- Seals the plastic rear cover of a servo motor to its aluminium bracket, to IP65.
- Datum: motor axis, seen from behind, x toward the cables. Sizes in mm.
- Bracket: 80 square, with a rounded flute at each corner that starts 26 from the middle of each side.
- Cover: its rim follows that outline 0.2 further in, with a wall 2.4 thick, or 2 where it curves round the M4 heads. Four round stops, 4.5 across and 0.8 high, land on the bracket at (35.5, -22) and quarter turns. The cover's M2.5 screws run through them.
- M4 screw heads, 7 across, stand on the bracket at (35.5, 22) and quarter turns. The rim passes inside them.
- At the gasket's level the encoder reaches 33.5 from the axis.
- About 100 °C at full load, with oil mist.
- 60,000 a year, placed by hand.

The stops set the closed gap at 0.8 mm, so a 1 mm sheet is squeezed by 20%. NBR stands the oil. At 100 °C it is near its long-term limit, so hardening has to be tested.

A flat shape in sheet rubber needs only a steel-rule die, which cuts outline, window and holes in one stroke.

A band as narrow as the cover's wall would be limp and could slip off it. So the inner edge reaches 1 mm inside the wall: the band is 3.5 mm wide on the flats and 3 mm where it curves round the M4 heads. Outside the four stops only 1.5 mm is left at the narrowest, which is the weak place when handling it.

Four 4.8 mm holes drop over the 4.5 mm stops and locate the gasket without glue. The corners where the edge turns in round the M4 heads are rounded by 0.5 mm.

CAD program (build123d, mm):

```python
"""Cover gasket. Cut from rubber sheet; the four stops of the cover locate it."""

import math
from build123d import *

SIDE = 80
FLANK = 26  # from the middle of a side to the flute
LOBE_R = 4
FLUTE_R = 6.5
LOBE_SCREW = (35.5, 22)  # a screw in each lobe: M4 for the bracket, M2.5 for the cover
NOTCH_W = 8.4
GASKET_T = 1
GASKET_LIP, GASKET_R = 1, 0.5  # it reaches inside the cover's wall, so that its band is 3 wide or more
COVER_STOP_D, STOP_PLAY = 4.5, 0.3
COVER_INSET = 0.2
COVER_WALL = 2.4
ROOM_CORNER_R = 1.7
COVER_BOSS_R = 4.2


def pinwheel(x, y):
    """A place, and the three that quarter turns bring it to."""
    return [(x, y), (-y, x), (-x, -y), (y, -x)]


LOBES_A = pinwheel(*LOBE_SCREW)  # seen from behind: the bracket's M4 heads
LOBES_B = pinwheel(LOBE_SCREW[0], -LOBE_SCREW[1])  # seen from behind: the cover's stops and screws


def outline(z=0, inset=0):
    """The fluted square."""
    with BuildSketch(Plane.XY.offset(z)) as sketch:
        Rectangle(SIDE - 2 * inset, SIDE - 2 * inset)
        with GridLocations(SIDE, SIDE, 2, 2):
            RectangleRounded(SIDE - 2 * (FLANK - inset), SIDE - 2 * (FLANK - inset), FLUTE_R + inset, mode=Mode.SUBTRACT)
        fillet([v for v in sketch.vertices() if max(abs(v.X), abs(v.Y)) > SIDE / 2 - inset - 0.01], LOBE_R - inset)
    return sketch.sketch


def cover_notches(z, more=0):
    """The room round the heads of the bracket's screws."""
    r = NOTCH_W / 2 + more
    with BuildSketch(Plane.XY.offset(z)) as sketch:
        with PolarLocations(0, 4), Locations((LOBE_SCREW[0] - r, LOBE_SCREW[1] - r)):
            RectangleRounded(SIDE / 4, SIDE / 4, r, align=(Align.MIN, Align.MIN))
    return sketch.sketch


def cover_room(more=0):
    """The inside of the cover's wall at its rim, or that much further in."""
    inset, boss = COVER_INSET + COVER_WALL + more, COVER_BOSS_R + more
    with BuildSketch() as sketch:
        add(outline(0, inset))
        add(cover_notches(0, COVER_WALL - 0.4 + more), mode=Mode.SUBTRACT)
        with PolarLocations(0, 4), Locations((LOBE_SCREW[0] - boss, boss - LOBE_SCREW[1])):
            RectangleRounded(SIDE / 4, SIDE / 4, boss, align=(Align.MIN, Align.MAX), mode=Mode.SUBTRACT)
        at_side = lambda v: max(abs(v.X), abs(v.Y)) > SIDE / 2 - inset - 0.01
        at_flute = lambda v: math.hypot(abs(v.X) - FLANK - FLUTE_R, abs(v.Y) - FLANK - FLUTE_R) < FLUTE_R + inset + 0.01
        fillet([v for v in sketch.vertices() if at_side(v) or at_flute(v)], ROOM_CORNER_R - more)
    return sketch.sketch


def gasket_outline():
    with BuildSketch() as sketch:
        add(outline(0, COVER_INSET / 2))
        add(cover_notches(0), mode=Mode.SUBTRACT)
        fillet([v for v in sketch.vertices(Select.LAST) if min(math.dist((v.X, v.Y), p) for p in LOBES_A) > NOTCH_W / 2 + 0.01], GASKET_R)
    return sketch.sketch


with BuildPart() as gasket:
    extrude(gasket_outline(), amount=GASKET_T)
    extrude(cover_room(GASKET_LIP), amount=GASKET_T, mode=Mode.SUBTRACT)
    with Locations(*LOBES_B):
        Hole((COVER_STOP_D + STOP_PLAY) / 2)

result = gasket.part
```
